Toothed belts pull the axes of a bench measuring machine, and each must be held to what it moves. The part grips T2.5 belts: pitch 2.5 mm, 1.3 mm thick overall with teeth 0.7 high and 1.5 wide at the root. Four places have 10 mm belts and two have 6 mm belts. A flat metal face lies against the belt's back.

The pull reaches 100 N. Where two belt ends meet, two of these parts sit in line with their centres 20 mm apart. In one place the part stands between walls 25 mm apart, and the belt's back must run 6 mm above the surface beneath it. Belts are released for replacement. The yearly need is 240.

Friction on a smooth belt is uncertain, so the teeth carry the pull. Seven grooves at 2.5 mm pitch share 100 N, 14 N each. They fit in 18 mm of length, which leaves 2 mm between neighbours.

A channel 10.4 mm wide and 0.6 mm deep takes the belt's body, and grooves 1.6 wide and 1.4 deep take the teeth with 0.1 mm to spare. The belt's back then lies flush with the face, and the 6 mm thickness puts it at the required height. The narrow belts use the same channel, so one part serves all six places.

The block is milled from 6061-T6. The grooves have round ends, as a small end mill leaves them, and are 12 mm long in all. Two 3.4 mm holes, 17 mm apart, pass 0.8 mm outside them. The width of 24 mm fits between the walls.

The part in build123d (millimetres):

```python
"""Belt clamp."""

from collections import defaultdict, namedtuple
from build123d import *

PITCH = 2.5
BELT_BACK = 0.35
BELT_LAND = 0.25
WIDE_BELT = 10
CLAMP_W, CLAMP_L, CLAMP_T, CLAMP_PITCH, CLAMP_GROOVES = 24, 18, 6, 17, 7
GROOVE_W, GROOVE_DEPTH = 1.6, 1.4
CHANNEL_W = WIDE_BELT + 0.4
CHANNEL_DEPTH = BELT_BACK + BELT_LAND
UP, DOWN, NEAR, FAR, REAR, FRONT = (Vector(v) for v in [(0, 0, 1), (0, 0, -1), (1, 0, 0), (-1, 0, 0), (0, 1, 0), (0, -1, 0)])
STANDING = (Align.CENTER, Align.CENTER, Align.MIN)
HANGING = (Align.CENTER, Align.CENTER, Align.MAX)
THREAD_PITCH = {1.6: 0.35, 2.5: 0.45, 3: 0.5, 4: 0.7, 5: 0.8}
TAP_DRILL = {1.6: 1.25, 2.5: 2.05, 3: 2.5, 4: 3.3, 5: 4.2}
CLEARANCE = {1.6: 1.8, 2.5: 2.9, 3: 3.4, 4: 4.5, 5: 5.5}
DRILL_POINT = 0.3  # height of a 118 degree point, times its diameter
Bore = namedtuple("Bore", "kind d at way depth through head sink", defaults=(True, 0, 0))


def facing(at, z, x=None):
    """The place of a piece whose own z, and x, point these ways."""
    return Location(Plane(origin=at, z_dir=z, x_dir=x or (NEAR if abs(Vector(z).X) < 0.9 else REAR)))


def both(middle, pitch):
    return [middle - pitch / 2, middle + pitch / 2]


def pilot(hole):
    """Diameter and depth of the drill that goes before a tap or reamer."""
    if hole.kind == "tapped":
        return TAP_DRILL[hole.d], hole.depth + 3 * THREAD_PITCH[hole.d]
    return round(hole.d - 0.2, 1), hole.depth + 0.6


def drill(holes):
    """Cuts the holes into the part that is being built."""
    alike = defaultdict(list)
    for hole in holes:
        alike[hole._replace(at=None, way=None, depth=round(hole.depth, 3))].append(facing(hole.at, hole.way))
    for hole, mouths in alike.items():
        with Locations(*mouths):
            Cylinder(hole.d / 2, hole.depth, align=STANDING, mode=Mode.SUBTRACT)
            if hole.kind == "sunk":
                Cone(hole.head / 2, hole.d / 2, (hole.head - hole.d) / 2, align=STANDING, mode=Mode.SUBTRACT)
            if hole.kind == "recessed":
                Cylinder(hole.head / 2, hole.sink, align=STANDING, mode=Mode.SUBTRACT)
            if not hole.through:
                d, depth = pilot(hole)
                Cylinder(d / 2, depth, align=STANDING, mode=Mode.SUBTRACT)
                with Locations((0, 0, depth)):
                    Cone(d / 2, 0, DRILL_POINT * d, align=STANDING, mode=Mode.SUBTRACT)


def belt_teeth(width):
    """Cuts a T2.5 belt's bed into a face: the belt runs along y, its back flush with z = 0."""
    Box(width, CLAMP_L, CHANNEL_DEPTH, align=HANGING, mode=Mode.SUBTRACT)
    with GridLocations(1, PITCH, 1, CLAMP_GROOVES):
        Box(width, GROOVE_W, GROOVE_DEPTH, align=HANGING, mode=Mode.SUBTRACT)
        with GridLocations(width, 1, 2, 1):
            Cylinder(GROOVE_W / 2, GROOVE_DEPTH, align=HANGING, mode=Mode.SUBTRACT)


CLAMP_HOLES = [Bore("plain", CLEARANCE[3], Vector(x, 0, 0), DOWN, CLAMP_T) for x in both(0, CLAMP_PITCH)]

with BuildPart() as clamp:
    Box(CLAMP_W, CLAMP_L, CLAMP_T, align=HANGING)
    belt_teeth(CHANNEL_W)
    drill(CLAMP_HOLES)

result = clamp.part
```
